Users climb onto this surface in wet, muddy boots to reach a vehicle's roof. It closes the top of a U-shaped frame of 25.4 mm round tube, to which it is fixed.

Datum is the axis of the frame's front tube, at mid-width. The legs run back from it, 510 mm between axes, and the front corners have a 70 mm centreline radius. Two flat-topped cross members, 20.6 mm wide, lie 82 and 163 mm behind datum, their tops 10.3 mm above the tube axes. Hinge brackets on the legs begin 185 mm back.

Give at least 440 x 150 mm to stand on, with grip in every direction. One foot may bring 1,335 N, spread by a sole across both cross members. Water and mud should not build up on it. Plan for 20,000 a year.

A single sheet of 1.9 mm mild steel, S235, rests on the cross members and is welded to them and to the frame. It is 495 x 176.5 mm. Its edge lies 7.5 mm inside the tube axes, where the tube's flank meets the sheet's underside, and the front corners follow the frame at 62.5 mm radius. The back edge stops 1 mm short of the brackets.

Grip comes from pressed lugs, 28 x 8 mm and 1.2 mm high. Rows lean 45 degrees left and right in turn, so some edges resist a slip in any direction. The lug tops stand 0.7 mm above the frame tube, and water and mud can leave between them over the open back edge.

At this volume the sheet is blanked, then all lugs are embossed in one stroke. Low lugs with 35 degree flanks stretch the steel gently. Powder coat follows welding.

The sheet spans 60 mm clear between the members. A small hard load there may dent it, so that needs a test.

CAD program (CadQuery, mm):

```python
"""Deck. Tread plate: each lug is pressed up from below.

The origin is the middle of the sheet's underside, 95.75 mm behind datum and 10.3 mm above it; Y points back and Z up.
"""

import math
import cadquery as cq

SHEET = 1.9  # 14 gauge, for the deck
SPAN = 510  # between the axes of the frame's legs
RIM_REACH, RIM_R = 258, 70  # from the hinge axis to the axis of the frame's front tube, and the centreline radius of its corners
DECK_BACK, DECK_INSET = 74, 7.5  # from the hinge axis, and from the frame tube's axis
DECK_CORNER = 2  # at the back
LUG_L, LUG_W, LUG_H, LUG_SLOPE = 28, 8, 1.2, 35
LUG_INSET = SHEET * math.tan(math.radians(LUG_SLOPE / 2))  # the hollow under a lug is smaller by this
LUG_PITCH, ROW_PITCH, LUGS, ROWS, LUG_MARGIN = 45, 21, 11, 8, 4
DECK_W, DECK_D, DECK_R = SPAN - 2 * DECK_INSET, RIM_REACH - DECK_INSET - DECK_BACK, RIM_R - DECK_INSET
SIDES = (-1, 1)


def lug(inset):
    """A pointed lens with sloping flanks: what two flat cones share."""
    radius = (LUG_L ** 2 + LUG_W ** 2) / (4 * LUG_W)
    run = LUG_H / math.tan(math.radians(LUG_SLOPE))
    near, far = [
        cq.Workplane(obj=cq.Solid.makeCone(radius - inset, radius - inset - run, LUG_H,
                                           cq.Vector(0, side * (radius - LUG_W / 2), 0)))
        for side in SIDES
    ]
    return near.intersect(far).solids().val()


def deck_plate(inset=0):
    return (
        cq.Workplane("XY")
        .box(DECK_W - 2 * inset, DECK_D - 2 * inset, SHEET, centered=(True, True, False))
        .edges("|Z").edges("<Y").fillet(DECK_R - inset)
        .edges("|Z").edges(">Y").fillet(DECK_CORNER)
    )


def lug_places():
    """Staggered rows that lean left and right in turn, and keep clear of the round corners."""
    places = [
        cq.Location(
            cq.Vector((k - (LUGS - 1 - row % 2) / 2) * LUG_PITCH, ((ROWS - 1) / 2 - row) * ROW_PITCH, 0),
            cq.Vector(0, 0, 1),
            45 if row % 2 else -45,
        )
        for row in range(ROWS) for k in range(LUGS - row % 2)
    ]
    field = deck_plate(LUG_MARGIN).solids().val()
    return [
        p for p in places
        if all(field.isInside((p * cq.Location(cq.Vector(end * LUG_L / 2, 0, SHEET / 2))).toTuple()[0])
               for end in SIDES)
    ]


places, raised, hollow = lug_places(), lug(0), lug(LUG_INSET)
lugs = cq.Workplane("XY").pushPoints(places).eachpoint(lambda loc: raised.moved(loc))
hollows = cq.Workplane("XY").pushPoints(places).eachpoint(lambda loc: hollow.moved(loc))

result = deck_plate().union(lugs.translate((0, 0, SHEET))).cut(hollows)
```
